Six of these gears in each pipe crawler, 900 a year, link the wheel axles to idler gears of module 1.5, 44 teeth and 20° pressure angle, 6.5 mm wide, whose axes lie 66 mm away; the worst torque is 14 N m, in grease and dry gas. Measured inward from the face of the axle's 17 x 35 bearing, the idlers' teeth lie from 6.5 to 13 mm, a cover with a 30 mm bore surrounds the axle up to 6 mm, and the gear room ends at 13.5 mm with a radius of 35.5 mm. The axle is 17 mm with a 5 mm key, and the gear is held against the bearing's inner ring either by a circlip at 10.8 mm, whose lugs reach 24 mm across, or by a bevel wheel's 28 mm hub at 13 mm.

The gear has to equal its idlers, so module 1.5 and 44 teeth give the 66 mm centres. At 14 N m the teeth carry 14 / 0.033 = 424 N, and bending is 424 / (6.5 × 1.5 × 0.4) = 109 MPa. 42CrMo4 carries that with a wide margin. The blank is turned, the teeth are hobbed and the keyway is broached right through.

A 28 mm hub reaches through the cover's 30 mm bore. Its last 0.5 mm is reduced to 21 mm, so that it presses on the bearing's inner ring and stays off the outer one.

On the other face a recess 25 mm across and 2.2 mm deep takes the circlip with its lugs. The rim round that recess is still there for the bevel wheel's hub to bear on, so one gear serves all six axles. The teeth keep 0.5 mm from the room's floor, and their tips 1 mm from its wall.

CAD program (FreeCAD, mm):

```python
"""Axle gear; z is the distance from the crawler's middle. The bearing's face lies at z = 55, and inward is -z."""

import math
import FreeCAD as App
import Part
from FreeCAD import Vector

ORIGIN = Vector(0, 0, 0)
Z = Vector(0, 0, 1)
SIDES = (1, -1)
LEAD_IN = 0.5
WHEEL_MODULE, WHEEL_TEETH = 1.5, 44
GEAR_X, GEAR_W = 42, 6.5
BEARINGS_X = (55, 77)  # two 6003, with a sleeve between them


def polar(r, angle):
    return r * math.cos(math.radians(angle)), r * math.sin(math.radians(angle))


def chamfered(points):
    """The corners of an outline of radius and height; a third number in a point chamfers that corner."""
    corners = []
    for before, here, after in zip(points[-1:] + points[:-1], points, points[1:] + points[:1]):
        spot = Vector(here[0], 0, here[1])
        if len(here) > 2:
            for other in (before, after):
                corners.append(spot + (Vector(other[0], 0, other[1]) - spot).normalize() * here[2])
        else:
            corners.append(spot)
    return corners


def turn(profile):
    """Revolves a profile of radius and height about z."""
    corners = chamfered(profile)
    face = Part.Face(Part.makePolygon(corners + corners[:1]))
    return face.revolve(ORIGIN, Z, 360)


def keyway_reach(bore_d, width):
    return bore_d / 2 + width / 2 - 0.2


def hub_keyway(bore_d, width):
    """DIN 6885 keyway on the +x side of a bore."""
    return Part.makeBox(keyway_reach(bore_d, width), width, 400, Vector(0, -width / 2, -200))


def flank(module, teeth, backlash, r):
    """Half the angle that an involute tooth of 20 degrees takes at radius r."""
    pitch, alpha = module * teeth / 2, math.radians(20)
    involute = lambda a: math.tan(a) - a
    return math.degrees((math.pi * module / 2 - backlash) / (2 * pitch) + involute(alpha) - involute(math.acos(min(pitch * math.cos(alpha) / r, 1))))


def backlash(module):
    return 0.06 * module


def tooth_gaps(module, teeth, z0, z1):
    """The gaps of a spur gear; one tooth stands on +x."""
    pitch = module * teeth / 2
    root, tip = pitch - 1.25 * module, pitch + 1.05 * module
    foot = max(root + 0.2 * module, pitch * math.cos(math.radians(20)))
    half = lambda r: 180 / teeth - flank(module, teeth, backlash(module), r)
    point = lambda r, angle: Vector(*polar(r, angle), z0)
    left, right = [[point(r, s * half(r)) for r in (foot, pitch, tip)] for s in SIDES]
    outer = Part.makePolygon([left[2], Vector(tip + module, 0, z0), right[2]])
    inner = Part.makePolygon([right[0], point(root, -0.75 * half(foot)), point(root, 0.75 * half(foot)), left[0]])
    edges = [Part.Arc(*left).toShape()] + outer.Edges + [Part.Arc(*right[::-1]).toShape()] + inner.Edges
    cutter = Part.Face(Part.Wire(edges)).extrude(Z * (z1 - z0))
    return [cutter.rotated(ORIGIN, Z, (i + 0.5) * 360 / teeth) for i in range(teeth)]


def tip_radius(module, teeth):
    return module * (teeth / 2 + 1)


GEAR_CLIP_X = GEAR_X + 2.2
WHEEL_TIP_R = tip_radius(WHEEL_MODULE, WHEEL_TEETH)
AXLE_GEAR = [(8.5, GEAR_CLIP_X), (12.5, GEAR_CLIP_X), (12.5, GEAR_X), (WHEEL_TIP_R, GEAR_X, 0.3), (WHEEL_TIP_R, GEAR_X + GEAR_W, 0.3), (14, GEAR_X + GEAR_W),
             (14, BEARINGS_X[0] - 0.5), (10.5, BEARINGS_X[0] - 0.5), (10.5, BEARINGS_X[0]), (8.5, BEARINGS_X[0], LEAD_IN)]

# Turned by half a tooth, so that the seam of the revolved faces falls in a gap and in the keyway
gear = turn(AXLE_GEAR).rotated(ORIGIN, Z, 180 / WHEEL_TEETH)
gear = gear.cut(tooth_gaps(WHEEL_MODULE, WHEEL_TEETH, GEAR_X, GEAR_X + GEAR_W))
gear = gear.cut(hub_keyway(17, 5))

result = gear
Part.show(result)
```
